The pipes and cables on a robot's hull lie under a removable cover, through which a water monitor rises. This is the cover's section just behind the monitor. Datum: the monitor's pan axis and the tops of the cover's posts.

- It must come off with the monitor and the mast in place. The monitor is 148 mm across here, and its turning part starts 8 above the post tops. The mast's housing begins 360 aft, from 130 to 190 left.
- Posts, M6: (±82,118) and (±100,220), left and aft.
- A cable post with an M25 thread stands on it at (124,22), held by a nut below.
- The deck in front ends 1 ahead of the axis; the one behind begins 246 aft, and its first screws, 280 aft, stand 5 proud. Their tops are 311 wide at the axis and 275 at the rear joint, with sides sloping 17 out and 21 down.
- Side covers lie 20 below the post tops, with inner edges 164 out at the axis and 146 at the rear.
- Water may drain through the joints. 120 a year.

A shallow tray with two sloping sides is a job for folded sheet: 2 mm DC01, laser-cut, with one bend each side and a powder coat.

To come off past the monitor, the deck ends on the pan axis, and its opening there is half a circle. At 154 mm across it clears the monitor by 3 mm. The deck behind is in the way, so this one is first lifted 4 mm, which leaves 2 mm under the monitor's turning part, and drawn 12 mm aft. Another 4 mm of lift takes it over the rear deck's screws. With the monitor facing ahead, it then draws 100 mm further aft, which leaves 3 mm to the mast's housing, rises 70 mm and comes off to the left.

The top tapers from 311 to 275 mm and lines up with its neighbours. The sides' outer edges end 2.5 mm above the side covers and overlap their inner edges by 8 mm, so water runs outward. The sheet is cut square to its slope, and its inner corner hangs 1.27 mm lower, which leaves a gap of 1.2 mm. Sides 1.5 mm longer along the slope, with their outer edges 1.3 mm above the side covers, would leave 0.03 mm: less than the powder coats take, so deck and side covers would touch. The neighbouring decks have such longer sides, and their designers are asked to take off the same 1.5 mm, which also keeps the lower edges in line. A 1 mm seam remains toward each neighbouring deck.

Four 7 mm holes for M6 screws leave some play for the posts' positions. The cable post has a 26 mm hole. Both bends have an outside radius of 8 mm.

The part in CadQuery (millimetres):

```python
"""Middle deck. x is to the left, y aft and z up; the pan axis stands at x = 0, y = -110, and the post tops lie at z = 453."""

import math
import cadquery as cq

BOTH = (1, -1)
HULL_REAR = 480
DECK_Z = 455
SHOULDER_Z = 433
DECK_CORNERS, DECK_FLARE, DECK_FOOT = ((168, -276), (112, HULL_REAR)), 17, SHOULDER_Z + 1.3
SIDE_END = DECK_FOOT + 1.16  # DECK_FOOT sets the sides' slope; they stop 1.5 short of it, as the sheet's inner corner hangs 1.27 lower
COVER_T = 2
COVER_R = 8
COVER_GAP = 1
DECK_SEAM = 135
COVER_POSTS = [(s * x, y) for x, y in ((82, 8), (100, 110)) for s in BOTH]
DECK_GLAND = (124, -88)
PAN_Y = -110
SWIVEL_D = 148

# The left edge of the deck: its direction aft, and the level direction out from it
CORNER = cq.Vector(*DECK_CORNERS[0], DECK_Z)
AFT = (cq.Vector(*DECK_CORNERS[1], DECK_Z) - CORNER).normalized()
OUT = cq.Vector(AFT.y, -AFT.x, 0)
SLOPE = math.atan2(DECK_Z - DECK_FOOT, DECK_FLARE)
SETBACK = COVER_R * math.tan(SLOPE / 2)  # from the sharp edge to the start of the bend


def along(y, out):
    """The distance along the deck's edge at which a line, this far out from the edge, reaches y."""
    return (y - CORNER.y - out * OUT.y) / AFT.y


def top_x(y):
    """Half the width of the flat top at y."""
    return CORNER.x + along(y, -SETBACK) * AFT.x - SETBACK * OUT.x


def on_bend(radius, angle):
    """A point of the bend's section, from the sharp edge."""
    return (-SETBACK + radius * math.sin(angle), -COVER_R + radius * math.cos(angle))


top = (
    cq.Workplane("XY", origin=(0, 0, DECK_Z))
    .polyline([
        (-top_x(PAN_Y), PAN_Y),
        (top_x(PAN_Y), PAN_Y),
        (top_x(DECK_SEAM), DECK_SEAM),
        (-top_x(DECK_SEAM), DECK_SEAM),
    ])
    .close()
    .extrude(-COVER_T)
)

# The slanting wall under the deck's edge; local y runs down the slope
inward = OUT * -math.sin(SLOPE) + cq.Vector(0, 0, -math.cos(SLOPE))
wall_end = (DECK_Z - SIDE_END) / math.sin(SLOPE)
wall = (
    cq.Workplane(cq.Plane(origin=CORNER, xDir=AFT, normal=inward))
    .polyline([
        (along(y, d * math.cos(SLOPE)), d)
        for y, d in ((PAN_Y, SETBACK), (DECK_SEAM, SETBACK), (DECK_SEAM, wall_end), (PAN_Y, wall_end))
    ])
    .close()
    .extrude(COVER_T)
)

# The bend stops short of the flats at both ends
bend_start = along(PAN_Y, -SETBACK) + COVER_GAP
bend_end = along(DECK_SEAM, SETBACK * math.cos(SLOPE)) - COVER_GAP
bend = (
    cq.Workplane(cq.Plane(origin=CORNER + AFT * bend_end, xDir=OUT, normal=AFT * -1))
    .moveTo(*on_bend(COVER_R, 0))
    .threePointArc(on_bend(COVER_R, SLOPE / 2), on_bend(COVER_R, SLOPE))
    .lineTo(*on_bend(COVER_R - COVER_T, SLOPE))
    .threePointArc(on_bend(COVER_R - COVER_T, SLOPE / 2), on_bend(COVER_R - COVER_T, 0))
    .close()
    .extrude(bend_end - bend_start)
)

side = wall.union(bend)
part = top.union(side).union(side.mirror("YZ"))

face = cq.Workplane("XY", origin=(0, 0, DECK_Z))
part = (
    part
    .cut(face.center(0, PAN_Y).circle((SWIVEL_D + 6) / 2).extrude(-COVER_T))
    .cut(face.pushPoints(COVER_POSTS).circle(7 / 2).extrude(-COVER_T))
    .cut(face.center(*DECK_GLAND).circle(26 / 2).extrude(-COVER_T))
)

result = part
```
